A robot's last joint needs a ring that covers the turning seam and centres the collar in front of it.

- Datum: the joint's output face, z = 0; the tool is on the + side.
- Output: rim Ø55.9, about 5 mm high; eight M3 on Ø49 from 22.5°; 3 mm dowel at 11°.
- Fixed parts within reach: a Ø68 body, with screw heads on Ø62 that stand up to z −6.5; the housing's mouth, Ø80, at z −26.3, with a felt ring Ø72 to Ø78 on it.
- Collar: Ø74, its floor at z 2, with a Ø68 recess down to z −2.1. The M3 screws come through it.
- Four M2.5 stud tips on Ø36 reach down to z 0, and wires pass between them.
- Load: 58 N m twist or tilt, passed from collar to output.
- 150 a year. It is in plain sight and gets touched.

The ring is a body of revolution that shows, so it is turned from 6061 and polished.

Its load-carrying part is a flat plate 2 mm thick, clamped between collar and output. The eight M3 hold 83 N m by friction (8 × 2.83 kN × 0.15 × 24.5 mm), against 58, so the plate needs no threads of its own; it has only clearance holes and a reamed hole that the dowel passes. A Ø39 bore clears the stud tips.

A Ø56 step centres the ring on the output's rim. A Ø67.96 lip on the other side centres the collar.

The skirt is Ø79 outside and Ø70 inside, so it runs 1 mm clear of the fixed body. Its inner shoulder at z −5.5 also passes the screw heads by 1 mm. It ends at z −25.5, which leaves a 0.8 mm seam for the felt.

The part in OpenSCAD (millimetres):

```openscad
/* Tool bell. */

$fn = 192;
eps = 0.1;

WRIST_LENGTH = 153;  // the forearm's axis to J5, and J4 to J6
CLEARANCE = 3.4;
SLIP = 0.04;
PILOT = 1.5;  // depth of the centring steps in the joint's gear stack, not of this ring's
DOWEL = 3;
SENSOR_GAP = 1.5;

// the small joint module
od = 68;
screw = 3;
pilot = 56;
flange_t = 8;
spline_w = 7.5;
cup = 21.3;
shoulder = 5;
roller_w = 10;
clamp_t = 5;
sensor_t = 8;
rim_pcd = 49;
rim_bolts = 8;
rim_dowel = 11;
rim_bore = 39;

// the heights of its stack
spline_z = flange_t - PILOT;
cup_z = spline_z + spline_w + cup;
roller_z = cup_z + shoulder;
clamp_z = roller_z + roller_w;
front_z = clamp_z + clamp_t;
output_z = front_z + SENSOR_GAP + sensor_t;

SEAM = 0.8;
neck_width = 15;
neck_x = 48;
mouth_z = 66;
mount_z = 27.5;
WRIST_BELL_R = 39.5;
BELL_CLEARANCE = 1;
COLLAR_LIP = 68;
TOOL_BELL_PLATE = 2;
POLISHED_END = WRIST_LENGTH - neck_x - neck_width;  // along a wrist's axis
WRIST_OUTPUT = mount_z + output_z;

low = mouth_z + SEAM - WRIST_OUTPUT;
step = POLISHED_END - WRIST_OUTPUT;

size = 0.3;      // chamfer of the outside corners
lead_in = 0.5;   // chamfer where the bell meets the joint and the collar


// Half section (r, z): from the bore over the joint's output, down inside the skirt,
// to the skirt's outer lower edge, and back up over the collar's lip.
module tool_bell_section() {
    bore = rim_bore / 2;
    seat = pilot / 2;
    shoulder_z = front_z + screw + BELL_CLEARANCE - output_z;
    inside = od / 2 + BELL_CLEARANCE;
    r = WRIST_BELL_R;
    lip = (COLLAR_LIP - SLIP) / 2;
    top = TOOL_BELL_PLATE;

    polygon([
        [bore, size], [bore + size, 0],
        [seat, 0],
        [seat, shoulder_z + lead_in], [seat + lead_in, shoulder_z],
        [inside, shoulder_z],
        [inside, low + size], [inside + size, low],
        [r - size, low], [r, low + size],
        [r, step - size], [r - size, step],
        [lip, step],
        [lip, top - lead_in], [lip - lead_in, top],
        [bore + size, top], [bore, top - size]
    ]);
}

// A hole through the plate, on the rim's bolt circle.
module rim_hole(angle, d) {
    rotate([0, 0, angle])
        translate([rim_pcd / 2, 0, -eps])
            cylinder(d = d, h = TOOL_BELL_PLATE + 2 * eps);
}

module tool_bell_holes() {
    for (k = [0 : rim_bolts - 1])
        rim_hole((k + 0.5) * 360 / rim_bolts, CLEARANCE);
    rim_hole(rim_dowel, DOWEL);
}


difference() {
    rotate_extrude() tool_bell_section();
    tool_bell_holes();
}
```
